- The right-hand wall of a small public counter, seen and touched by passengers; 50 a year.
- Datum: the counter's lower front corner; y to the back, z up.
- It covers the side flanges of the front and back panels, 327 apart over their faces. Its upper line starts 380 up and falls to the back by 8.5°.
- M4 nuts inside: shelf at (150, 281.5) and (240, 281.5); deck at (55.7, 346.4) and (273.2, 313.9).
- Two Ø28 posts stand outside at y = 12 and 315. Their screws pass through the wall into the panels at z = 35 and 260.
- The deck lies 13 below the upper line, with cloth 11 thick on it, whose edge should be held down.
- The front panel's rim is 18 deep.
- The back panel's side flange is 21 deep and rises to z = 340, which is 9 to 12 above the wall there.
- Load: a shove of 200 N toward the back, at z = 375.

This wall works as a shear plate: it passes the shove from the counter's top to the posts. Four post screws share 200 N and its moment, 200 x 0.2275 = 45.5 N m. The worst one sees about 100 N, or 17 MPa on the edge of its hole in 1.5 mm aluminium. Flat sheet is therefore enough, laser-cut with eight Ø4.5 holes.

The upper edge is where hands rest, so it shouldn't be left as a cut edge. It is folded inward into a rim nearly 19 wide that follows the slope. The rim stiffens the wall and leaves 11.5 mm above the deck, into which the 11 mm cloth tucks.

The rim starts 23 mm from the front, clear of the front panel's own, and runs for 285. It ends just before the back panel's flange. A foam corner covers the cut edge at the front, but nothing covers the last 22 mm at the back: as drawn, they are a sharp edge and corner within passengers' reach. The rim's back end has a sharp inner corner too, just above the cloth. Before the wall is made, both corners must be rounded to a radius of 5 mm, and the cut edges to 0.5 mm. The wall's flat part stops 3 mm below the upper line to leave room for the bend. Powder coating follows.

CAD program (CadQuery, mm):

```python
"""Counter right side, as seen from behind the counter.

The origin is in the counter's middle: the brief's datum lies at y = -195, z = -385, and the wall at x = -265 to -266.5.
"""

import math
import cadquery as cq

BASE_Z = 400  # height of z = 0 above the plinth that the counter stands on
SHEET = 1.5
CLEAR = {2: 2.2, 2.5: 2.9, 3: 3.4, 4: 4.5, 8: 9}  # clearance holes
TRAY_FLOOR = -83.5
LEG_L = 8
CASE_HALF = 265
FRONT_Y = -195
BACK_Y = 132
RIM_Z = -5
RIM_W = 18
SLOPE = 8.5
PANEL_BOTTOM = 15 - BASE_Z
LID_DROP = 13
SHELF_Z = TRAY_FLOOR - LEG_L
SHELF_SCREWS = (-45, 45)
LID_SCREWS = (60, 280)
PIPE_SCREWS = (-350, -125)
PIPE_Y = (FRONT_Y + 12, BACK_Y - 12)


def sin(angle):
    return math.sin(math.radians(angle))


def cos(angle):
    return math.cos(math.radians(angle))


def edge(y):
    """Height of the wall's top edge, where the rim's bend begins."""
    return RIM_Z - (y - FRONT_Y) * sin(SLOPE) / cos(SLOPE) - 2 * SHEET / cos(SLOPE)


# across the sloping rim: local y is square to the slope, the normal points down to the front
SLANT = cq.Plane(origin=(0, FRONT_Y, RIM_Z), xDir=(1, 0, 0), normal=(0, -cos(SLOPE), sin(SLOPE)))
SIDE_SCREWS = [(y, SHELF_Z - 12) for y in SHELF_SCREWS] + [
    SLANT.toWorldCoords((0, -LID_DROP - 12, -y)).toTuple()[1:] for y in LID_SCREWS
]

x, start, length = -CASE_HALF - SHEET / 2, RIM_W + 5, 285
inside, outside = -CASE_HALF, -CASE_HALF - SHEET

wall = (
    cq.Workplane("YZ", origin=(outside, 0, 0))
    .polyline([(FRONT_Y, PANEL_BOTTOM), (BACK_Y, PANEL_BOTTOM), (BACK_Y, edge(BACK_Y)), (FRONT_Y, edge(FRONT_Y))])
    .close()
    .extrude(SHEET)
)

# bent rim, with an inside radius of one thickness
rim = (
    cq.Workplane(SLANT)
    .workplane(offset=-(start + length))
    .moveTo(outside, -8)
    .lineTo(outside, -2 * SHEET)
    .tangentArcPoint((outside + 2 * SHEET, 0), relative=False)
    .lineTo(x + RIM_W, 0)
    .lineTo(x + RIM_W, -SHEET)
    .lineTo(inside + SHEET, -SHEET)
    .tangentArcPoint((inside, -2 * SHEET), relative=False)
    .lineTo(inside, -8)
    .close()
    .extrude(length)
)

screws = (
    cq.Workplane("YZ", origin=(x, 0, 0))
    .pushPoints(SIDE_SCREWS + [(y, z) for y in PIPE_Y for z in PIPE_SCREWS])
    .circle(CLEAR[4] / 2)
    .extrude(6, both=True)
)

result = wall.union(rim).cut(screws)
```
